The door closes the battery opening under a children's robot. Toy rules want a tool to open it and screws that stay with it.

From the middle of the axle (x right, u forward, w up the body, which leans back 14°; mm): the opening spans x ±21.6, u -50.3 to -18.9, with a side room for the plug at x -36 to -21.6, u -60 to -39.4 at its ceiling, w -1.8, from where its walls spread 3° a side downward. The floor plate is level, 2.2 thick, with its underside 23.5 below the axle. The opening's left and right edges have a rebate 1.2 wide and 1.35 deep. Brass M2 inserts start at w -11.6 over (16.5, -15.2) and w -1.9 over (-16.5, -53.9). In line with each insert the base has a pocket for a screw tower, 7.6 across, open below and to the opening, with its ceiling 4.8 below the insert; in that ceiling are a recess for a clip, 4.6 across and 0.8 high, and a 2.3 hole for the screw.

Supplied: M2 x 10 screws, heads 4 across and 1.6 high, shanks waisted to 1.5, and 4 mm clips for the waists. A cell of 42 x 30 x 8, 20 g, lies on the door, pressed down by foam. 5,000 a year.

One door covers both cell and plug, so a cell change needs nothing else opened. It is a 2.2 mm ABS plate, flush with the floor plate on both faces, and the cell lies flat on it. Gaps of 0.3 mm let it drop in; thin lips along the left and right edges cover the gaps there against hair, while those at the front and rear edges stay open.

The screws stand in 7 mm towers at two opposite corners, outside the cell's outline. Each head bears on 1.8 mm of plastic and hides inside the underside. The waisted shank passes a 2.3 mm hole, and the clip above the tower cannot come back through it, so the screw stays with the door. The mould opens along the body's lean, which keeps the holes and edges in line with the way the door goes in.

The model, in build123d:

```python
"""Cell door."""

import math
from build123d import *

LEAN = 14
SIN, COS = math.sin(math.radians(LEAN)), math.cos(math.radians(LEAN))
DRAFT = 0.6
THIN = 1.8  # inner mouldings
GAP = 0.15  # a side, between two pieces that nest
PLAY = 0.3  # a side, where a chain of pieces or a cut edge sets the gap
HEAD_D = 4.2
CLEAR_D = 2.5
BOSS_D = 4.8
WHEEL_R = 29
FLOOR = 5.5
FLOOR_TOP = 7.7
CELL_SIZE, CELL_R, CELL_Y, CELL_PLAY = (42, 30, 8), 2, -31.3, 0.6  # pouch cell 803040 with its protection board
DOOR_LIP, DOOR_SCREW_X, TOWER_D = 1.2, 16.5, 7
M2_CLEAR_D = 2.3
NICHE_OUT, NICHE_FRONT, NICHE_REAR, NICHE_TOP, NICHE_WALL = -36, -39.4, -60, -1.8, 1.6  # beside the cell, for its plug
LEANING = Location((0, 0, WHEEL_R), (LEAN, 0, 0))
UPRIGHT = LEANING.inverse()


def slope(angle):
    return math.tan(math.radians(angle))


def on_body(x, y, z):
    """A point of the room as x, u, w."""
    return x, y * COS + (z - WHEEL_R) * SIN, (z - WHEEL_R) * COS - y * SIN


def floor_top_at(u):
    """The w of the floor plate's upper face."""
    return (FLOOR_TOP - WHEEL_R - u * SIN) / COS


CELL_TOP = FLOOR_TOP + CELL_SIZE[2]
BAY_HALF = CELL_SIZE[0] / 2 + CELL_PLAY
BAY_FRONT = on_body(0, CELL_Y + CELL_SIZE[1] / 2 - CELL_R, CELL_TOP - CELL_R)[1] + CELL_R + CELL_PLAY
BAY_REAR = on_body(0, CELL_Y - CELL_SIZE[1] / 2 + CELL_R, FLOOR_TOP + CELL_R)[1] - CELL_R - CELL_PLAY
BAY_MIDDLE = (BAY_FRONT + BAY_REAR) / 2
DOOR_SCREWS = [(side * DOOR_SCREW_X, u, floor_top_at(u)) for side, u in ((1, BAY_FRONT + TOWER_D / 2 + GAP), (-1, BAY_REAR - TOWER_D / 2 - GAP))]


def block(x0, x1, y0, y1, wide, narrow, r=0, draft=DRAFT):
    """A drafted block that has these sizes at z = wide and narrows toward z = narrow."""
    with BuildPart() as p:
        for z, less in ((wide, 0), (narrow, slope(draft) * abs(narrow - wide))):
            width, depth = abs(x1 - x0) - 2 * less, abs(y1 - y0) - 2 * less
            with BuildSketch(Plane.XY.offset(z)):
                with Locations(((x0 + x1) / 2, (y0 + y1) / 2)):
                    if not r:
                        Rectangle(width, depth)
                    elif 2 * (r - less) < width - 1e-6:
                        RectangleRounded(width, depth, r - less)
                    else:
                        SlotOverall(depth, width, rotation=90)
        loft(ruled=True)
    return p.part


def boss(x, y, root, tip, d=BOSS_D, draft=DRAFT):
    """A round post of diameter d at its tip, which widens toward its root."""
    way = math.copysign(1, tip - root)
    return Solid.make_cone(d / 2 + slope(draft) * abs(tip - root), d / 2, abs(tip - root), Plane((x, y, root), z_dir=(0, 0, way)))


def bore(x, y, z0, z1, d=CLEAR_D):
    return Solid.make_cylinder(d / 2, abs(z1 - z0), Plane((x, y, min(z0, z1))))


def end_rounded(solid, end, r):
    """With a round edge about its lowest (0) or highest (-1) face."""
    return solid.fillet(r, solid.faces().sort_by(Axis.Z)[end].edges())


def level_slab(z0, z1):
    return block(-70, 70, -100, 40, z0, z1, draft=0).moved(UPRIGHT)


def niche(grow=0.0, lip=0.0):
    """The room for the cell's plug, open below and to the bay."""
    return end_rounded(block(NICHE_OUT - grow - lip, grow - BAY_HALF, NICHE_REAR - grow, NICHE_FRONT + grow, NICHE_TOP, -24, 1, -3), -1, NICHE_WALL / 2)


def bay(grow=0.0, lip=0.0):
    """The way in through the floor, for the cell and its plug."""
    half = BAY_HALF + grow + lip
    link = block(-half - 1, 2 - half, BAY_REAR - grow, NICHE_FRONT + grow, 0, -24)
    return block(-half, half, BAY_REAR - grow, BAY_FRONT + grow, 0, -24, 1) + link + niche(grow, lip)


def head_tower(x, u, w, toward, grow=0.0, neck=FLOOR_TOP):
    """The tower round the head of a screw that goes in from below, with a neck toward the piece that it holds: 0 is forward, 90 leftward."""
    r = TOWER_D / 2 + grow
    link = block(-r, r, 0, TOWER_D / 2 + 2, w - 6, w + THIN, draft=3).moved(Location((x, u, 0), toward))
    return boss(x, u, w - 6, w + THIN, 2 * r) + (link & level_slab(0, neck))


def door_towers(grow=0.0, neck=FLOOR_TOP):
    return [head_tower(x, u, w, 180 * (u > BAY_MIDDLE), grow, neck) for x, u, w in DOOR_SCREWS]


with BuildPart() as p:
    add([bay(-PLAY) & level_slab(0, FLOOR_TOP), bay(-PLAY, DOOR_LIP) & level_slab(0, FLOOR + DOOR_LIP)])
    add(door_towers())
    add(level_slab(FLOOR, CELL_TOP), mode=Mode.INTERSECT)
    for x, u, w in DOOR_SCREWS:
        add([boss(x, u, w - 6, w, HEAD_D + 0.4), bore(x, u, w, w + THIN, M2_CLEAR_D)], mode=Mode.SUBTRACT)

result = p.part
```
